Each side of the robot has a strip of LEDs that shows its state, and it needs a cover that spreads the light. Datum: the strip's centre, on the plastic floor it is stuck to; x aft, y outboard.

The strip is 240 × 10 × 2 mm. Its wires go down through an 18 mm opening in the floor at x 129, which must be hidden too. The rear lamp stands at x 140. A raised rim begins at y 14, and screw holes end at y -23. A lidar looks across above, so stay below 9.8 mm.

Indoor use, wiped with a damp cloth, no load. Two per robot, 600 a year.

The section is the same all along, so the diffuser is sawn from an extruded acrylic profile. A second length for another lamp could come from the same bar.

The profile is an upside-down channel, 24 mm wide and 8 mm high, with 1.5 mm walls. It keeps 2 mm from the rim and stays under the lidar's view. Inside it is 21 mm wide, enough for the 18 mm wire opening as well as the strip. The roof stands 4.5 mm above the LEDs, so their light can spread before it reaches the acrylic. The outer top edges have 2 mm chamfers.

The length of 264 mm comes from the two ends. At the front it runs 5 mm past the strip. At the rear it ends at x 139, which covers the opening's edge at 138 and leaves 1 mm to the rear lamp.

CAD program (build123d, mm):

```python
"""Side diffuser. x = 0 is the middle of its length, which lies 7 mm aft of the strip's centre."""

from build123d import *

LIGHT_W, LIGHT_H, LIGHT_WALL = 24, 8, 1.5
SIDE_LIGHT = 264
LIGHT_SECTION = [(s * x, y) for s, half in ((1, 1), (-1, -1)) for x, y in [
    (LIGHT_W / 2 - LIGHT_WALL - 1, LIGHT_H - LIGHT_WALL), (LIGHT_W / 2 - LIGHT_WALL, LIGHT_H - LIGHT_WALL - 1), (LIGHT_W / 2 - LIGHT_WALL, 0),
    (LIGHT_W / 2, 0), (LIGHT_W / 2, LIGHT_H - 2), (LIGHT_W / 2 - 2, LIGHT_H)][::half]]
length = SIDE_LIGHT

with BuildPart() as bar:
    with BuildSketch(Plane.YZ):
        Polygon(*LIGHT_SECTION, align=None)
    extrude(amount=length / 2, both=True)

result = bar.part
```
